This piece carries a thumb's push to the power switch inside a toy controller.

- Datum: top of the switch's body, middle of its travel.
- Switch lever: 4 mm along the travel, 3 mm across, 4 mm high. It moves 2 mm each way.
- Case face: outside at 8 mm. A pocket 20.4 x 8.8 mm is sunk into it, its floor at 6.6 mm. In the floor is a slot 11.6 x 6.6 mm for the lever's connection.
- The slot must stay covered along the travel at both ends.
- It is pushed on from outside after the case is closed, and must hold without glue.
- It should feel flat under the hand but give the thumb something to push.
- Two-plate mould; 200,000 a year.

The slot sets the plate's length. With the slider 2 mm off centre, the plate must still reach the slot's far end, 5.8 mm from the middle. A half length of 7.8 mm would only be flush with the slot's end, with no overlap, so moulding tolerance could open a hairline there, and so could the socket's play of about 0.07 mm each way along the lever. So the half length is 8.3 mm and the plate is 16.6 x 8 mm, which overlaps the slot's end by 0.5 mm. At full travel it reaches 10.3 mm from the middle, 0.1 mm too far for a pocket of 20.4 mm. The case's designer is therefore asked to lengthen the pocket to 21.4 mm, which keeps 0.4 mm free at its ends. At 1.5 mm thick it fills the pocket and ends about level with the face. A cross rib stands 1.5 mm above it for the thumb.

A socket reaches 5.8 mm down from the plate through the slot. It covers about 3 mm of the lever and stops just short of the switch's body. Its walls are about 1.3 mm, which leaves room in the slot at both ends of the travel.

The socket is slightly wider than the lever. Two sharp ribs on its long sides crush by 0.1 mm each and hold it, whatever the moulding's tolerance. It is moulded in ABS, and the mould parts at the plate's underside.

CAD program (CadQuery, mm):

```python
"""Power slider."""

import cadquery as cq

DRAFT = 1  # degrees, on the socket's outside
PINCH = 0.2  # interference of the two crush ribs together: twice the tolerance of a moulding
CASE_SEAM = 19
FACE = 35
SLIDER_L = 16.6  # overlaps the slot by 0.5 at both ends of the travel; needs a pocket of 21.4
SLIDER_W = 8
SLIDER_T = 1.5
SLIDER_Z = FACE - 1.4
SWITCH_H = 8
SWITCH_LEVER = (4, 3, 4)
SLIDER_SOCKET_WALL = 1.4


def rounded_rect(length, width, radius):
    return cq.Sketch().rect(length, width).vertices().fillet(radius)


def make_power_slider():
    """Origin under the middle of its plate, 6.75 mm above the brief's datum."""
    x, y, _ = SWITCH_LEVER
    reach = SLIDER_Z - CASE_SEAM - SWITCH_H - 0.8
    slider = (
        cq.Workplane("XY")
        .placeSketch(rounded_rect(SLIDER_L, SLIDER_W, 0.8))
        .extrude(SLIDER_T, taper=3)
    )
    rib = (
        cq.Sketch()
        .push([(0, SLIDER_T - 0.2 + 1.7 / 2)])
        .trapezoid(3.8, 1.7, 72)
        .reset()
        .vertices(">Y")
        .fillet(0.6)
    )
    slider = slider.union(
        cq.Workplane("XZ").placeSketch(rib).extrude(SLIDER_W / 2 - 0.2, both=True)
    )
    # the socket that is pressed on the switch's lever by two crush ribs
    socket = (
        cq.Workplane("XY")
        .placeSketch(
            rounded_rect(x + 2 * SLIDER_SOCKET_WALL, y + 2 * SLIDER_SOCKET_WALL, 0.6)
        )
        .extrude(-reach, taper=DRAFT)
    )
    pocket = (
        cq.Workplane("XY", origin=(0, 0, -reach))
        .rect(x + 0.2, y + 0.2)
        .extrude(reach, taper=0.6)
    )
    tip = (y - PINCH) / 2
    crush_rib = (
        cq.Workplane("XY")
        .polyline([(0, tip), (0.5, tip + 0.4), (-0.5, tip + 0.4)])
        .close()
        .extrude(0.5 - reach)
    )
    return (
        slider.union(socket)
        .cut(pocket)
        .union(crush_rib)
        .union(crush_rib.mirror("XZ"))
    )


result = make_power_slider()
```
